Customers bolt their own equipment on top of a transport vehicle at four points. This part forms each point. Heights are from the top face of the vehicle's plastic cover.

- Below is a steel boss with an M16 thread, 22 mm deep. Its collar, 24 mm across, ends level with the cover's face.
- The cover is 3 mm thick there, with a 26 mm hole round the collar. This part also holds the cover down, and comes out when the cover is lifted for service.
- The equipment's foot stands on it, with an M10 bolt from above.
- Load: 245 N down, 490 N if only two feet bear. None of it may reach the cover.
- It stays in sight, is wiped clean, and is often used without equipment.
- It should stand no more than 3 mm proud.

Yearly need: 480.

One turned bush does all three jobs: M16 outside for the boss, M10 inside for the customer's bolt, and a flange on top. I choose 303 stainless because a coating would wear off under feet and bolts, and because it turns well.

The 36 mm flange is 1.5 mm thick. It rests on the boss's collar, so the load goes from metal to metal, and it overlaps the 26 mm hole by 5 mm all round to trap the cover. Two 3.2 mm holes, 26 mm apart, take a pin spanner, so nothing stands up in the foot's way.

The threaded part is 20 mm long, which stays short of the boss's 22 mm. Under the flange a 13.2 mm neck lets the M16 thread run out.

That neck is the weak section: π/4 x (13.2² − 10²) = 58 mm². The customer's bolt draws the thread up against the foot and so squeezes the neck. I limit the M10 bolt to 16 N·m, about 8 kN, which gives at most 138 MPa.

CAD program (build123d, mm):

```python
"""Payload insert. Flanged bush, M16 outside and M10 inside: it traps the shell and takes one foot of the user's top module. Feet 25 high or more lift the module clear of the buttons and sockets on top of the vehicle."""

from build123d import *

INSERT_D, INSERT_FLANGE, INSERT_LENGTH, INSERT_PINS = 36, 1.5, 20, 26
SIDES = (-1, 1)
CUT = Mode.SUBTRACT


def nearest(shapes, point):
    return min(shapes, key=lambda s: (s.center() - Vector(point)).length)


def outline(corners, plane=Plane.XY):
    """A polygon; a corner (x, y, r) is rounded."""
    with BuildSketch(plane) as sketch:
        points = [c[:2] for c in corners]
        clockwise = sum(a[0] * b[1] - a[1] * b[0] for a, b in zip(points, points[1:] + points[:1])) < 0
        Polygon(*(points[::-1] if clockwise else points), align=None)
        for x, y, r in (c for c in corners if len(c) > 2):
            fillet(nearest(sketch.vertices(), (x, y)), r)
    return sketch.sketch


def circles(places, d, plane=Plane.XY):
    with BuildSketch(plane) as sketch:
        with Locations(*places):
            Circle(d / 2)
    return sketch.sketch


def section(points):
    """Half section of a round piece from (diameter, height) corners, each with its radius if it is rounded."""
    return outline([(p[0] / 2, *p[1:]) for p in points], Plane.XZ)


with BuildPart() as insert:
    revolve(section([(10, -INSERT_LENGTH), (13.4, -INSERT_LENGTH), (16, 1.3 - INSERT_LENGTH), (16, -3), (13.2, -3), (13.2, 0), (INSERT_D, 0),
                     (INSERT_D, INSERT_FLANGE - 0.5), (INSERT_D - 1, INSERT_FLANGE), (10, INSERT_FLANGE)]), Axis.Z)
    extrude(circles([(s * INSERT_PINS / 2, 0) for s in SIDES], 3.2), INSERT_FLANGE, mode=CUT)

result = insert.part
```
